Upper half of a drone's body shell; keeps splashes out and carries no flight load. 400 a year. Datum: seam plane z = 0, rotors' centre x = y = 0, nose toward -y.

- Lower body: meets at z = 0, from y = -147 to 164, 166 wide at the cheeks. Its tongue, 0.9 wide and 1.5 high, presses a sponge strip 2 thick, to be squeezed 30 %.
- Frame plate: top at z = 17.5, with M3 threads below it at (±76.5; -62.5, -3, 78), (±89.3, -108.8), (±69.2, -137.5), (±107.3, 121.4), (±87.2, 150.1).
- Four 22 mm tubes leave through the seam, 35 degrees off the cross axis, through (±84.6, -126.8) and (±102.6, 139.5). A root block 42 wide, 2.5 inside the shell's face, holds each; a rubber seal on the tube lies against the shell outside.
- Modules and leads reach z = 38 within 30 mm of the middle, and stay under z = 30 beyond that.
- Dome on top: 2.9 mm screws from below at (±44.5; -107, -67).
- Strobe: 16 mm, at y = 118.
- Nose camera's surround: passes through the nose and the seam, 48 wide and 42 high with its corners cut by 7, centred at x = 0, z = 4.8; foam round it seals it.
- Power button (+x) and blind plug (-x): 14 mm grommets held in the seam at y = 50.5.
- Door behind, 1 mm gap, above a battery pack 144 wide; its latch: screws at (±6, 134), button at y = 157 with a foam wiper stuck under the cover, tongue to y = 177.
- Warm air must escape; mesh is available.

Fourteen screw seats, a sealed seam and openings in several faces suit one moulding better than a formed sheet, which couldn't carry the wells. PC-ABS at 2 mm, with 1 degree of draft on the sides, draws upward. The two raised pads on the deck keep to that wall: solid, they would be 3.2 thick, 60 % over the rest, and would sink and pull the deck out of flat. So they are hollowed by 1.2 from below, with sides that slope as the pads' do.

The deck is at z = 42, so its underside, at 40, clears the leads. The side ledges are at 36, and their underside, at 34, leaves 4 over the lower leads there. The screw wells stand on the frame plate at 17.5. Each has a seat for a 4.5 mm metal sleeve, 2 long, so that tightening doesn't crush the plastic.

The rebate along the seam is 2.9 deep: the 1.5 tongue plus a 2 mm strip squeezed to 1.4. Half-round notches let the tubes through.

A raised spine runs back to y = 199 and roofs the latch's tongue. Beside it, small gutters under the door's gap lead rain away. Three slots of 3 x 36 mm in the hump, and two more in its rear slope, let warm air out through mesh.

The model, in CadQuery:

```python
"""Top cover."""

import math
import cadquery as cq

rotor_x, rotor_y = 334, 301.5
arm_angle = 35  # from the cross axis
boss_s = {"front": 304.5, "rear": 282.5}  # from the rotor, along the arm, to the shell's face
wall, draft, tail_draft = 2, 1, 0.6
nose_y, nose_w, cheek_y, side_w = -147, 34, -77, 83
nose_corner = [(nose_w - 2.4, nose_y), (nose_w + 1.4, nose_y + 2)]
shoulder_y = 90
tail_y = 164
tail_w = 77.4
shoulder = (98.5, 103.8)
deck_z = 42
ledge_z = 36
boss_z = 22
spine_z = 47
hump_z = 54
boss_w, edge = 24, 1.2
spine_plan = [(38.7, -33), (29, 187), (16, 199)]
ledge_plan = [(120, -100), (120, 118), (84, 90.5), (52, 53), (58, -18)]
ledge_steps = [(ledge_z, 0), (ledge_z + 3, 1.2), (ledge_z + 3, 2.8), (deck_z + wall + 1, 5.8)]  # height and spread of its terraced border
deck_pad = [(49, 72), (80, 102), (56, 158), (40, 158)]
hump_y, vent_pitch, dimples = 85, 7.5, [(39, 87), (-39, 87)]
flute_ys = (32, 46, 60)
plug_y, plug_hole = 50.5, 14
tongue_w, tongue_top, tongue_play = 0.9, 1.5, 0.1  # the seam's tongue runs all round, inside the cover's skirt
seam_strip_w, seam_strip_t, seam_squeeze = 1.5, 2, 0.6  # it presses a sponge strip in the cover's rebate by 30 %
gutter_x, gutter_y, gutter_z = (31, 73.2), (162, 163.7, 165.6, 166.6), (37.3, 38.4, 39.3)  # leads rain from the door's gap past the pack
limiter_d = 4.5  # brass sleeves take the screws' clamping force off the plastic
strobe_y = 118
strobe_d = 16
cover_screws = [(s * 76.5, y) for y in (-62.5, -3, 78) for s in (1, -1)]
dome_screws = [(s * 44.5, y) for y in (-107, -67) for s in (1, -1)]
vent_y, vent_l = -3, 36
window_w, window_h, window_corner = 24, 21, 7
window_gap_w = 0.75
latch_screws = [(6, 134), (-6, 134)]
button_y = 157
latch_z = 37.7
latch_t = 1.8
plate_t = 1.5
block_h = 32
block_gap = 2.5
shell_screw = (4, 17.5)
stub_d = 22
camera_z = 4.8
ALONG_Y = cq.Plane(origin=(0, 0, 0), xDir=(-1, 0, 0), normal=(0, 1, 0))  # a sketch on it has x across and y up


def tan(degrees):
    return math.tan(math.radians(degrees))


def polar(r, degrees):
    return r * math.cos(math.radians(degrees)), r * math.sin(math.radians(degrees))


def both_sides(half):
    """A whole outline, anticlockwise, from its +x half."""
    return [*half, *[(-x, y) for x, y in reversed(half)]]


def flipped(outline):
    return [(-x, y) for x, y in reversed(outline)]


def oblong(w, l, x=0, y=0):
    return [(x + a, y + b) for a, b in both_sides([(w / 2, -l / 2), (w / 2, l / 2)])]


def octagon(w, h, cut_w, cut_h=None, y=0):
    cut_h = cut_h or cut_w
    return both_sides([(w - cut_w, y - h), (w, y - h + cut_h), (w, y + h - cut_h), (w - cut_w, y + h)])


def inset(outline, by):
    """The outline with its edges moved inward; by is one size, or one for the edge after each corner."""
    by = by if isinstance(by, list) else [by] * len(outline)
    lines = []
    for (ax, ay), (bx, by_), step in zip(outline, outline[1:] + outline[:1], by):
        length = math.hypot(bx - ax, by_ - ay)
        nx, ny = (ay - by_) / length, (bx - ax) / length
        lines.append((nx, ny, nx * ax + ny * ay + step))
    return [((c * e - b * f) / (a * e - b * d), (a * f - c * d) / (a * e - b * d))
            for (a, b, c), (d, e, f) in zip(lines[-1:] + lines[:-1], lines)]


def panel(corners):
    return cq.Face.makeFromWires(cq.Wire.makePolygon([cq.Vector(*p) for p in corners], close=True))


def facets(rings):
    """A loft with flat faces through rings of corners."""
    sides = [panel([a, b, d, c]) for low, high in zip(rings, rings[1:])
             for a, b, c, d in zip(low, low[1:] + low[:1], high, high[1:] + high[:1])]
    shell = cq.Shell.makeShell([panel(rings[0]), *sides, panel(rings[-1])])
    return cq.Workplane(obj=cq.Solid.makeSolid(shell).fix())


def tiers(outline, levels):
    """A faceted block: the outline at each (height, inset)."""
    return facets([[(x, y, z) for x, y in inset(outline, by)] for z, by in levels])


def prism(outline, z0, z1, plane="XY"):
    return cq.Workplane(plane).workplane(offset=z0).polyline(outline).close().extrude(z1 - z0)


def drill(points, z, d, depth):
    return cq.Workplane("XY", origin=(0, 0, z)).pushPoints(points).circle(d / 2).extrude(-depth)


def peg(points, d, z0, z1, slope=0.6):
    """Moulded bosses or cored holes, d across at z0 and widening toward z1."""
    height = abs(z1 - z0)
    cone = cq.Solid.makeCone(d / 2, d / 2 + height * tan(slope), height,
                             cq.Vector(0, 0, 0), cq.Vector(0, 0, math.copysign(1, z1 - z0)))
    return cq.Workplane("XY", origin=(0, 0, z0)).pushPoints(points).eachpoint(lambda loc: cone.moved(loc), True)


def on_arm(end, s, across):
    """The point in plan that lies s inboard of a left rotor, and across toward the body's middle."""
    c, n = polar(1, arm_angle)
    return rotor_x - s * c + across * n, (rotor_y - s * n - across * c) * (1 if end == "rear" else -1)


def block_points(spot):
    """A screw's place in all four root blocks, on both sides of the stub."""
    return [(side * x, y) for end in boss_s for side in (1, -1)
            for x, y in (on_arm(end, boss_s[end] + block_gap + spot[0], k * spot[1]) for k in (1, -1))]


def shell_tier(half, z, less):
    """A tier of the shell from the seam to z, with draft and a bevelled edge; less is the wall, and opens the tail."""
    outline = both_sides(half)
    tail = [a[1] == b[1] == tail_y for a, b in zip(outline, outline[1:] + outline[:1])]
    high, bevel = z - less, 0.3 if less else edge
    steps = lambda h, more: [(-3 if less else h * tan(tail_draft)) if t else less + h * tan(draft) + more for t in tail]
    return tiers(outline, [(h, steps(h, more)) for h, more in ((0, 0), (high - bevel, 0), (high, bevel))])


def arm_bosses(less):
    """The four bosses round the root blocks, and the borders of the front pair."""
    front, rear = boss_s["front"], boss_s["rear"]
    plans = [([on_arm("front", front, -boss_w), on_arm("front", front, boss_w),
               on_arm("front", front + 40, boss_w + 4), on_arm("front", front + 40, -boss_w - 4)], boss_z),
             ([(side_w, shoulder_y), on_arm("rear", rear, boss_w), on_arm("rear", rear, -boss_w),
               on_arm("rear", rear + 40, -boss_w)], boss_z)]
    if not less:
        plans.append(([on_arm("front", front + 28.6, -31), on_arm("front", front + 28.6, 31),
                       on_arm("front", front + 36, 31), on_arm("front", front + 36, -31)], boss_z + 4))
    bosses = []
    for outline, z in plans:
        high, bevel = z - less, 0.3 if less else edge
        levels = [(h, less + h * tan(draft) + more) for h, more in ((0, 0), (high - bevel, 0), (high, bevel))]
        bosses += [tiers(outline, levels), tiers(flipped(outline), levels)]
    return bosses


def cover_form(less=0):
    """The top cover as one solid; with less = wall, the room inside it."""
    slant = less * 0.42
    form = shell_tier([*nose_corner, (side_w, cheek_y), (side_w, shoulder_y), shoulder, (tail_w, tail_y)], deck_z, less)
    for outline in (ledge_plan, flipped(ledge_plan)):
        form = form.cut(tiers(outline, [(z - less, -spread - 0.75 * less) for z, spread in ledge_steps]))
    for boss in arm_bosses(less):
        form = form.union(boss)
    spine = both_sides(spine_plan)
    slopes = lambda side: [side] * 5 + [less + 0.02 * side]
    form = form.union(tiers(spine, [(deck_z - 1.5 * less, slopes(less * 1.4)), (deck_z + 0.8, slopes(less * 1.4 + 0.02)),
                                    (spine_z - less, slopes(4.5 + slant))]))
    hump = both_sides([(34, spine_plan[0][1]), (28.8, hump_y)])
    return form.union(tiers(hump, [(spine_z - less, [slant, slant, slant, less + 0.09]),
                                   (hump_z - less, [7.5 + slant, 6 + slant, 7.5 + slant, less + 0.2])]))


def seam_openings():
    """What passes through the seam: stubs, nose surround, power button and side plug."""
    window = inset(octagon(window_w, window_h, window_corner, y=camera_z), -window_gap_w)[:4]
    openings = prism(both_sides([*window[:2], (window[1][0] + 0.25, 0), *window[2:]]), nose_y - 1, nose_y + 4, ALONG_Y)
    c, n = polar(1, arm_angle)
    for side in (1, -1):
        for end in boss_s:
            x, y = on_arm(end, boss_s[end] - 2, 0)
            across = cq.Plane(origin=(side * x, y, 0), xDir=(0, 0, 1), normal=(side * c, n if end == "rear" else -n, 0))
            openings = openings.union(cq.Workplane(across).circle(stub_d / 2 + 0.25).extrude(-6))
        plug = cq.Workplane("YZ", origin=(side * (side_w + 1), plug_y, 0)).circle(plug_hole / 2).extrude(-side * 4)
        openings = openings.union(plug)
    return openings


def seam_outline(room):
    """The corners of the room at the seam, anticlockwise from the nose, without those of tiny edges."""
    sides = [[v.toTuple()[:2] for v in e.Vertices()] for e in room.faces("<Z").edges().vals()]
    nose = min(sides, key=lambda side: side[0][1] + side[1][1])
    sides.remove(nose)
    corners = sorted(nose)
    while len(sides) > 1:
        last = corners[-1]
        side = min(sides, key=lambda ends: min(math.dist(last, p) for p in ends))
        sides.remove(side)
        corners.append(max(side, key=lambda p: math.dist(last, p)))
    return [p for before, p in zip(corners[-1:] + corners[:-1], corners) if math.dist(before, p) > 1]


def seam_rebate(room):
    """The rebate along the seam, on both sides of the inside of the wall."""
    outline = seam_outline(room)
    height = tongue_top + seam_strip_t - seam_squeeze
    return (
        prism(inset(outline, -tongue_w - tongue_play), 0, height)
        .cut(prism(inset(outline, seam_strip_w), 0, height))
        .cut(prism(oblong(4 * side_w, 20, y=tail_y - 0.1 + 10), 0, height))
        .union(prism(oblong(2 * (tail_w - wall + tongue_w + tongue_play), 1, y=tail_y), 0, height))
    )


plate_top = block_h / 2 + plate_t
shell_screws = block_points(shell_screw)
room = cover_form(wall)
cover = cover_form().cut(room)
for outline in (deck_pad, flipped(deck_pad)):
    cover = cover.union(tiers(outline, [(deck_z, 0), (deck_z + 1.2, 2)]))
    cover = cover.cut(tiers(outline, [(deck_z - wall, 0.55), (deck_z - wall + 1.2, 2.55)]))  # hollowed from below, so that the wall stays even

# screw wells, standing on the upper frame plate
for x, y in cover_screws:
    cover = cover.union(peg([(x, y)], 9.4, plate_top, (deck_z if y < -50 else ledge_z) - 1))
cover = (
    cover.union(peg(shell_screws, 9, plate_top, boss_z - 1.4))
    .cut(peg(shell_screws + cover_screws, 6.2, plate_top + 2, deck_z + 0.5))
    .cut(drill(cover_screws + shell_screws, plate_top + 2, limiter_d, 2))
    .cut(seam_openings())
    .cut(seam_rebate(room))
)

# a gutter under the door's gap on each side of the spine, dammed at its inner end
(x0, x1), (y0, y1, y2, y3), (z0, z1, z2) = gutter_x, gutter_y, gutter_z
for side in (1, -1):
    cover = cover.union(prism([(y0, deck_z - wall), (y0, z0), (y3, z0), (y3, z2), (y1, z2), (y1, deck_z - wall)],
                              side * x0, side * x1, "YZ"))
    cover = cover.cut(prism([(y1, z1), (y2, z1), (y2, z2), (y1, z2)], side * (x0 + 1), side * x1, "YZ"))
cover = cover.cut(peg(dimples, 1.6, deck_z - 0.9, deck_z, slope=3))

# three flutes on each side
for side in (1, -1):
    lean = cq.Plane(origin=(side * (side_w - 0.8), 0, 0), xDir=(0, 1, 0), normal=(1, 0, side * tan(draft)))
    for y in flute_ys:
        flute = [(y - 1.2, 16), (y + 1.2, 16), (y + 2.5, 18), (y + 2.9, ledge_z + 1), (y - 2.9, ledge_z + 1), (y - 2.5, 18)]
        cover = cover.cut(prism(flute, 0, side * 3, lean))

# vents and grooves of the hump
hump_top = (0, 20, hump_z)
border = (
    cq.Workplane("XY", origin=hump_top).rect(31, 100).extrude(-0.7).edges("|Z").fillet(5)
    .cut(cq.Workplane("XY", origin=hump_top).rect(28.6, 97.6).extrude(-0.7).edges("|Z").fillet(3.8))
)
grooves = cq.Workplane("XY", origin=hump_top).rarray(vent_pitch, 1, 3, 1).slot2D(88, 4, 90).extrude(-0.7)
vents = cq.Workplane("XY", origin=(0, vent_y, hump_z)).rarray(vent_pitch, 1, 3, 1).slot2D(vent_l, 3, 90).extrude(-wall - 0.5)
cover = cover.cut(border).cut(grooves).cut(vents)
for side in (1, -1):
    cover = cover.cut(tiers(oblong(18.4, 3.8, side * 10, hump_y - 3.4), [(spine_z - wall, 0), (hump_z + 1, -0.2)]))

# strobe, latch button and its border
cover = (
    cover.cut(drill([(0, strobe_y)], spine_z, strobe_d + 0.1, wall + 0.5))
    .cut(prism(oblong(21, 7.8, y=button_y + 0.4), spine_z - wall - 0.5, spine_z))  # the button leans aft as it is pressed
    .cut(cq.Workplane("XY", origin=(0, button_y, spine_z)).rect(35, 17).rect(33, 15).extrude(-0.4))
    .union(peg(latch_screws, 5, latch_z + latch_t, spine_z - 1))
    .cut(peg(latch_screws, 1.7, spine_z - wall + 0.4, latch_z + latch_t))
    .cut(drill(dome_screws, deck_z, 3.3, wall))
    .cut(drill([(0, -82)], deck_z, 16, wall))  # for the dome's leads
)

result = cover
```
